The last gear of a small toy's wheel drive sits on the wheels' steel axle and must turn it without slipping. Positions are along the axle from the foot's middle.

- It is driven by a 10-tooth pinion of module 0.5 and 20 degree pressure angle, with a profile shift of +0.3. The pinion spans 1.0 to 6.5 mm, and the shafts are 10.95 mm apart. The ratio is 3.4.
- The pinion's larger wheel fills everything from 1.0 mm inward, to within 1.6 mm of the axle's centre.
- The axle is 2 mm across and knurled up to 5.5 mm from the middle. A bearing's face stands at 7.2 mm.
- The case's floor is 9.5 mm from the axle's centre.
- A stalled wheel puts 0.08 N·m on it.
- 200,000 a year.

The ratio asks for 34 teeth. The pinion is shifted outward to leave its ten teeth little undercut (none at all would take +0.41), so I shift this gear inward by the same 0.3. That keeps the shafts near their standard distance and brings the tips to 8.85 mm, clear of the floor.

At stall the teeth carry 0.08/0.0085 = 9.4 N. The inward shift and the backlash leave them 0.75 mm thick at the root. With the load near the tip, 1.05 mm further out, the 3 mm face bends at about 6 × 9.4 × 1.05/(3 × 0.75²) = 35 MPa. Acetal yields at about 65 MPa, so it bears a stall.

The grip on the axle matters more. The bore is 1.94 mm, pressed onto the 2 mm knurl. A 5 mm hub lengthens it from 3 to 4.8 mm, of which 3.3 mm lies over the knurl. The lead-in takes 0.2 mm of that, so 3.1 mm grips it. The teeth stand from 2.2 to 5.2 mm, well inside the pinion's length, and the hub ends 0.2 mm short of the bearing.

Lead-ins at both mouths start the axle straight.

CAD program (FreeCAD, mm):

```python
"""Axle gear. z = 0 is the teeth's inner face, 2.2 mm from the foot's middle, and z runs outward to the hub and the bearing."""

import math
import FreeCAD as App
import Part
from FreeCAD import Vector


def sin(angle):
    return math.sin(math.radians(angle))


def cos(angle):
    return math.cos(math.radians(angle))


def tan(angle):
    return math.tan(math.radians(angle))


def polar(radius, angle):
    return Vector(radius * cos(angle), radius * sin(angle), 0)


DRAFT = 1.5
MODULE, PRESSURE_ANGLE, BACKLASH, SHIFT = 0.5, 20, 0.1, 0.3
PRESS_BORE = 1.94
AXLE_TEETH = 34
AXLE_GEAR_FACE = 3
AXLE_GEAR_HUB = 1.8


def rod(d, start, end, draft=0):
    """A round pin or hole of diameter d at its start, narrowing by the draft."""
    height = end - start
    return Part.makeCone(d / 2, d / 2 - height * tan(draft), height, Vector(0, 0, start))


def pitch_radius(teeth):
    return MODULE * teeth / 2


def tooth_angle(teeth, shift, backlash, radius):
    """Half the angle that an involute tooth spans at that radius."""
    involute = lambda angle: math.tan(angle) - angle
    pressure, base = math.radians(PRESSURE_ANGLE), pitch_radius(teeth) * cos(PRESSURE_ANGLE)
    thickness = MODULE * (math.pi / 2 + 2 * shift * math.tan(pressure)) - backlash
    return math.degrees(thickness / (MODULE * teeth) + involute(pressure) - involute(math.acos(min(base / radius, 1))))


def gear_face(teeth, shift, backlash=0):
    """Involute teeth round z, the first of them on +x."""
    root, tip = (pitch_radius(teeth) + MODULE * (shift + depth) for depth in (-1.25, 1))
    flank = [(radius, tooth_angle(teeth, shift, backlash, radius)) for radius in (root, (root + tip) / 2, tip)]
    edges = []
    for k in range(teeth):
        middle, following = 360 * k / teeth, 360 * (k + 1) / teeth
        rising = [polar(r, middle - a) for r, a in flank]
        falling = [polar(r, middle + a) for r, a in reversed(flank)]
        edges += [Part.Arc(*rising).toShape(),
                  Part.LineSegment(rising[-1], falling[0]).toShape(),
                  Part.Arc(*falling).toShape(),
                  Part.LineSegment(falling[-1], polar(root, following - flank[0][1])).toShape()]
    return Part.Face(Part.Wire(edges))


def pin_hole(d, start, end, lead=0.25):
    """A bore from start up to end with a lead-in at each mouth."""
    profile = [(0, start - lead), (d / 2 + 2 * lead, start - lead), (d / 2, start + lead),
               (d / 2, end - lead), (d / 2 + 2 * lead, end + lead), (0, end + lead)]
    points = [Vector(radius, 0, level) for radius, level in profile]
    section = Part.Face(Part.makePolygon(points + points[:1]))
    return section.revolve(Vector(0, 0, 0), Vector(0, 0, 1), 360)


teeth = gear_face(AXLE_TEETH, -SHIFT, BACKLASH).extrude(Vector(0, 0, AXLE_GEAR_FACE))
hub = rod(5, AXLE_GEAR_FACE, AXLE_GEAR_FACE + AXLE_GEAR_HUB, DRAFT)
part = teeth.fuse(hub).removeSplitter()
part = part.cut(pin_hole(PRESS_BORE, 0, AXLE_GEAR_FACE + AXLE_GEAR_HUB))

result = part
Part.show(result)
```
